A toy robot's left arm is posed by hand and must stay where it is put. This piece joins shoulder to forearm. x is measured from the toy's centre plane; points are (y backwards, z from the floor), in mm.

1. Shoulder axis (9, 90.4): a 3.5 mm stub stands on a plate at x 22 and ends at x 17.2, where a screw with a 5 mm flange closes it. An O-ring, 3.5 × 1.5, lies round the stub against the plate and is to be squeezed to 1.2.
2. Elbow axis (3.5, 76.6): the forearm brings the same stub and ring from outside, closed by the same flange on the inside. Its disc, 9 mm across, faces x 18.3, and its stub ends at x 16.4.
3. Travel: 102 degrees at the shoulder, 97 at the elbow, each against 27 N mm of friction.
4. The body reaches x 14.6; a ceiling lies at z 95.6. From y 21.5 it slopes down to z 91.6 at y 25, where the arm's backward swing ends.
5. Wet floors; 100,000 a year.

Friction should come from the ring's squeeze and stay independent of how hard the screw is driven. Each stub therefore stands 0.1 mm out of the bore round it: the screw's flange seats on the stub, and the ring pushes the arm against the flange. At the shoulder, a 7.4 mm recess houses the ring. Counterbores of 5.2 mm on the inner face take both flanges.

The arm fills x 14.9 to 21.8, between body and plate. At the elbow it is halved to x 18.1 and ends in a 9 mm disc, so the forearm's disc laps over it within the same width.

Black ABS is moulded from the inner face outward, with 1 degree of draft. A hollow from that face leaves 2.4 mm of outer wall, or 1.5 mm under the bevel at the upper front edge, and avoids a thick lump that would sink. The top is rounded at both corners, under the ceiling.

The model, in build123d:

```python
"""Left upper arm."""

import math
from functools import cache
from build123d import *

def rect(u0, u1, v0, v1, *radius):
    return [(u0, v0, *radius), (u1, v0, *radius), (u1, v1, *radius), (u0, v1, *radius)]


def circle(centre, diameter):
    return (*centre, diameter)


DRAFT = 1.0
CORE_DRAFT = 0.6  # bosses, ribs and bores
PLAY = 0.2  # on a diameter that turns
FLANGE_D = 5.0
RING_GAP = 1.2
PLATE_IN = 22
ARM_IN = 14.9
ARM_LAP = 18.1
ARM_OUT = 21.8
SHOULDER, ELBOW, ELBOW_R = (9, 90.4), (3.5, 76.6), 4.5
SPIGOT_D, SHOULDER_SEAT, ELBOW_SEAT, RING_POCKET_D = 3.5, 17.2, 16.4, 7.4  # the screw's flange seats on the spigot's end
ARM_FLOAT = 0.1  # the spigot is so much longer than the arm's bore, so that the screw can't clamp the arm
ARM_RING_GAP = RING_GAP - ARM_FLOAT
UPPER_ARM_SIDE = [(0.9, 91.4), (7, 95.4, 4), (13.6, 95.2, 4.4), (13.4, 87), (11.6, 82), (16.4, 75.4), (14, 72.6), (9, 73.1), (7.4, 74.55), ELBOW, (0.7, 80), (-2.2, 81.6), (-0.2, 84.2)]
UPPER_ARM_HOLLOW = [(1.6, 82.7), (7.3, 82), (9.8, 77.7), (10.2, 74.7), (13.4, 74.3), (14.3, 75.5), (9.8, 81.8), (11, 86.4), (5.6, 86.8), (5, 91), (2.5, 90.4)]
ADD = Mode.ADD
CUT = Mode.SUBTRACT
WAY = {"x": Vector(1, 0, 0), "y": Vector(0, 1, 0), "z": Vector(0, 0, 1)}


def across(axis, level):
    return {"x": Plane.YZ.offset(level), "y": Plane.XZ.offset(-level), "z": Plane.XY.offset(level)}[axis]


def sketch(plane, outline):
    """A circle, or a polygon with its rounded corners."""
    with BuildSketch(plane, mode=Mode.PRIVATE) as drawn:
        if isinstance(outline, tuple):
            with Locations(outline[:2]):
                Circle(outline[2] / 2)
        else:
            Polygon(*[corner[:2] for corner in outline], align=None)
            for u, v, radius in (corner for corner in outline if len(corner) > 2):
                fillet(drawn.vertices().sort_by_distance((u, v, 0))[0], radius)
    return drawn.sketch


def prism(axis, outline, start, end, lean=0):
    """An extrusion from start to end along the axis, which narrows by the draft angle lean."""
    plane, way = across(axis, start), WAY[axis] * math.copysign(1, end - start)
    with BuildPart(mode=Mode.PRIVATE) as feature:
        extrude(sketch(plane, outline), abs(end - start), dir=way)
        if lean:
            draft([face for face in feature.faces() if abs(face.normal_at().dot(way)) < 0.5], Plane(plane.origin, z_dir=way), lean)
    return feature.part


def pad(axis, outline, start, end, lean=DRAFT, mode=ADD):
    add(prism(axis, outline, start, end, lean), mode=mode)


def pocket(axis, outline, mouth, floor, lean=CORE_DRAFT):
    pad(axis, outline, mouth, floor, lean, CUT)


def hole(axis, centre, diameter, mouth, floor):
    pocket(axis, circle(centre, diameter), mouth, floor, 0)


def facet(inside, a, b, c, wall=0, pair=False):
    """Slices off what lies beyond the plane through a, b and c; a pair is mirrored in x."""
    for side in (1, -1) if pair else (1,):
        p, q, r = (Vector(side * x, y, z) for x, y, z in (a, b, c))
        normal = (q - p).cross(r - p).normalized()
        normal *= math.copysign(1, normal.dot(p - Vector(inside)))
        extrude(sketch(Plane(p - normal * wall, z_dir=normal), rect(-300, 300, -300, 300)), 100, dir=normal, mode=CUT)


@cache
def make_left_upper_arm():
    with BuildPart() as part:
        pad("x", UPPER_ARM_SIDE, ARM_IN, ARM_OUT)
        facet((18, 6, 85), (20, 0.9, 91.4), (21, -0.2, 84.2), (ARM_OUT, 4, 91.4))
        pocket("x", circle(ELBOW, 2 * ELBOW_R + 0.5), ARM_LAP, ARM_OUT, -CORE_DRAFT)
        pad("x", circle(ELBOW, 2 * ELBOW_R), ARM_IN, ARM_LAP)
        pocket("x", UPPER_ARM_HOLLOW, ARM_IN, ARM_OUT - 2.4)
        # Each friction joint: the O-ring presses the arm along its spigot, against the screw's flange in the counterbore
        hole("x", SHOULDER, RING_POCKET_D, ARM_OUT, PLATE_IN - ARM_RING_GAP)
        for centre, seat in ((SHOULDER, SHOULDER_SEAT), (ELBOW, ELBOW_SEAT)):
            pocket("x", circle(centre, SPIGOT_D + PLAY), seat, ARM_OUT, -CORE_DRAFT)
            hole("x", centre, FLANGE_D + PLAY, ARM_IN, seat + ARM_FLOAT)
    return part.part


result = make_left_upper_arm()
```
